- Floor of one end of a robot's central tunnel. It carries a 22 kg battery or a drawer of electronics, and parts that space from a motor well open to mop water.
- Datum: floor under the robot's centre; x toward the tunnel's mouth. Underside at z 35.
- Side walls at y ±140, with slots for 40 x 5 mm tabs at x 200 and 400. Deck underside at z 318. The well ends at x 65; the mouth is at x 500.
- Slide rails: M5 at x 130 and 410, y ±120.
- Charging contact block underneath: M5 at x 135 and 230, y 0; its leads need a 26 mm grommet at x 101.
- Cable entry plate between well and tunnel: opening 230 x 120 mm, y ±115, z 174 to 294.
- Connector on the same face: M5 at y ±118, z 75 and 113.
- Retaining bracket at the mouth: a 40 x 5 mm tab, x 470 to 475.
- 120 a year. Half are for the battery's end, which has neither contact block nor connector; a plug closes the 26 mm hole there.

Floor and bulkhead could be two plates, but their joint would be a seam at the lowest point, just where water splashes. One 5 mm S235 sheet, bent up at x 65, closes that corner without a weld. It ends 1 mm under the deck, so that it can't hold the deck off its seat. Left open, that would be a slit 280 mm long between well and tunnel, so a 3 mm bead of polyurethane sealant is laid along the sheet's edge, from wall to wall, just before the deck goes on. Squeezed to 1 mm, it spreads over the whole edge. If the deck is ever lifted, the bead must be laid anew.

The sheet is 280 mm wide and fills the tunnel. Two tabs on each side enter the walls and set its height for welding.

The rails' centres lie 20 mm from the walls, so the battery's weight hardly bends the floor. At 5 mm the sheet holds six turns of M5, and no nuts are needed below, where the contact block sits. The threads are cut before welding, while the bulkhead's back can still be reached. At the battery's end six of them hold nothing: left empty, four in the bulkhead would let in water from the well, and two in the floor splashes from below. An M5 x 5 set screw in thread sealant closes each, flush with the sheet, and goes in before the deck, while the bulkhead can be reached from above. The bead, the plug and these set screws are fitted at assembly; the model is of the bare sheet, and so shows the slit and the holes open.

The slot for the bracket's tab has 0.2 mm of play on each side, so the bracket drops in by hand.

The model, in FreeCAD:

```python
"""Tunnel floor."""

import math
import FreeCAD as App
import Part
from FreeCAD import Vector

deck_top = 328
core_x = 470
wall = 5
belly_z, tunnel_y, tunnel_x0, tunnel_x1 = 35, 140, 65, 500
inner_y = tunnel_y + wall
deck_t = 10
deck_z = deck_top - deck_t
tab_w, tab_play = 40, 0.2
floor_tab_x = (200, 400)
entry_window = (-115, 115, 174, 294)
rail_x = (130, 410)
rail_y = 120
clamp_t = 5
charge_screws = (135, 230)
charge_port = 26
charge_port_x = 101
dock_screws = (118, (75, 113))


def both(values):
    return [s * v for v in values for s in (-1, 1)]


def bent(x0, x1, z0, z1, y, t, r):
    """A sheet t thick, from -y to y, that runs along the floor and up the wall, with inside radius r."""
    cx, cz = x0 + t + r, z0 + t + r

    def point(x, z):
        return Vector(x, -y, z)

    def bend(radius):
        k = radius * math.sqrt(0.5)
        return Part.Arc(point(cx - radius, cz), point(cx - k, cz - k), point(cx, cz - radius)).toShape()

    profile = Part.Face(Part.Wire([
        bend(r + t),
        Part.makeLine(point(cx, z0), point(x1, z0)),
        Part.makeLine(point(x1, z0), point(x1, z0 + t)),
        Part.makeLine(point(x1, z0 + t), point(cx, z0 + t)),
        bend(r),
        Part.makeLine(point(x0 + t, cz), point(x0 + t, z1)),
        Part.makeLine(point(x0 + t, z1), point(x0, z1)),
        Part.makeLine(point(x0, z1), point(x0, cz)),
    ]))
    return profile.extrude(Vector(0, 2 * y, 0))


def holes(d, spots, direction, depth):
    return [Part.makeCylinder(d / 2, depth, spot, direction) for spot in spots]


rail_holes_xy = [(x, y) for y in both([rail_y]) for x in rail_x]
shoe_holes = [(x, 0) for x in charge_screws]
dock_holes = [(y, z) for y in both([dock_screws[0]]) for z in dock_screws[1]]

up, forward = Vector(0, 0, 1), Vector(1, 0, 0)

sheet = bent(tunnel_x0, tunnel_x1, belly_z, deck_z - 1, tunnel_y, wall, wall)  # a bead of sealant fills the 1 mm under the deck
tabs = [Part.makeBox(tab_w, 2 * inner_y, wall, Vector(x - tab_w / 2, -inner_y, belly_z)) for x in floor_tab_x]
part = sheet.multiFuse(tabs).removeSplitter()

cuts = holes(5, [Vector(x, y, belly_z) for x, y in rail_holes_xy + shoe_holes], up, wall)  # M5; at the battery's end set screws close the contact block's two

# for the retaining bracket's tab
cuts.append(Part.makeBox(clamp_t + 2 * tab_play, tab_w + 2 * tab_play, wall,
                         Vector(core_x - tab_play, -tab_w / 2 - tab_play, belly_z)))

cuts += holes(charge_port, [Vector(charge_port_x, 0, belly_z)], up, wall)

y0, y1, z0, z1 = entry_window
entry = Part.makeBox(wall, y1 - y0, z1 - z0, Vector(tunnel_x0, y0, z0))
cuts.append(entry.makeFillet(8, [e for e in entry.Edges if e.BoundBox.XLength > wall / 2]))

cuts += holes(5, [Vector(tunnel_x0, y, z) for y, z in dock_holes], forward, wall)  # M5; at the battery's end set screws close all four

result = part.cut(cuts)
Part.show(result)
```
